- Job: holds an air gripper beside a 25 mm drawn rod, at any height and angle. Rods run up to 0.15 over size.
- Datum: the rod's axis.
- The gripper's flat mounting face is parallel to the rod and has two M6 threads, 14 deep and 14 apart, in a row square to the rod. Centring sleeves, 10 across and 4 long, surround those screws, half in each part.
- Two grippers must fit: one with its axis 40 to the side of the rod, the other 54.
- The gripper must come off without losing its setting on the rod.
- Load: 25 N m about the rod in an emergency stop.
- Hand tools only; 300 a year.

A slit block grips the rod without marking it and can be set steplessly. I mill it from 6061-T6, 36 x 100 and 20 thick. The bore is 25.2, so a rod 0.15 over size still slides.

A slit 2 wide opens one end, and an M6 x 25 crosses it 20 from the axis. At 10 N m it pulls 10 / (0.2 × 0.006) = 8.3 kN. The bore then holds about 0.15 × 2 × 8,300 × 0.0126 = 31 N m, against 25. That is close enough to test.

The gripper's screws pass beside the rod at 33, 47 and 61, from the back. The first two put a gripper at 40 and the last two at 54, so one part serves both. It unbolts while the slit stays tight. Each hole has a 10 mm seat, 2.1 deep, for half a centring sleeve. The mounting face stands 18 from the axis, which leaves 5.5 between rod and gripper.

The part in OpenSCAD (millimetres):

```openscad
// Rod adapter.

$fn = 96;
eps = 0.01;

CLEAR = 6.6;  // M6
SINK = 11;
LEAD = 0.5;  // lead-in chamfer
ROD_D = 25;
SLIT = 2;
SLIT_PLAY = 0.2;  // drawn tube and bar are up to 0.15 over size
PILOT_D = 10;
PILOT_SEAT = 2.1;

t = 20;
face = 18;
back = 18;
nose = 30;
end = 70;
corner = 3;
round_r = 2;
screw = 6;
screw_y = 20;
seat = 14;
sink = 8;
columns = [33, 47, 61];
EYE_LEAD = 0.3;

// A round hole from the origin along z.
module hole(d, depth, lead = 0) {
    translate([0, 0, -eps])
        cylinder(d = d, h = depth + eps);
    if (lead > 0)
        translate([0, 0, -eps])
            cylinder(r1 = d / 2 + lead + eps, r2 = d / 2, h = lead + eps);
}

module screw_hole(depth, sink) {
    hole(CLEAR, depth);
    hole(SINK, sink);
}

module pilot_seat() {
    hole(PILOT_D, PILOT_SEAT, EYE_LEAD);
}

module outline() {
    hull() {
        polygon([[-face, corner - nose], [corner - face, -nose], [0, 0]]);
        for (p = [[back - round_r, round_r - nose],
                  [back - round_r, end - round_r],
                  [round_r - face, end - round_r]])
            translate(p) circle(r = round_r);
    }
}

// A slit block about its rod, whose axis is z; the gripper's mounting face goes on its -x face.
module adapter() {
    difference() {
        translate([0, 0, -t / 2])
            linear_extrude(height = t) outline();

        for (side = [0, 1])
            mirror([0, 0, side])
                translate([0, 0, -t / 2])
                    hole(ROD_D + SLIT_PLAY, t / 2 + eps, LEAD);

        translate([-SLIT / 2, -nose - eps, -t / 2 - eps])
            cube([SLIT, nose + eps, t + 2 * eps]);

        translate([back, -screw_y, 0])
            rotate([0, -90, 0]) screw_hole(back, back - seat);
        translate([0, -screw_y, 0])
            rotate([0, -90, 0]) hole(screw, face + eps);
    }
}

difference() {
    adapter();
    for (y = columns) {
        translate([back, y, 0])
            rotate([0, -90, 0]) screw_hole(back + face + eps, sink);
        translate([-face, y, 0])
            rotate([0, 90, 0]) pilot_seat();
    }
}
```
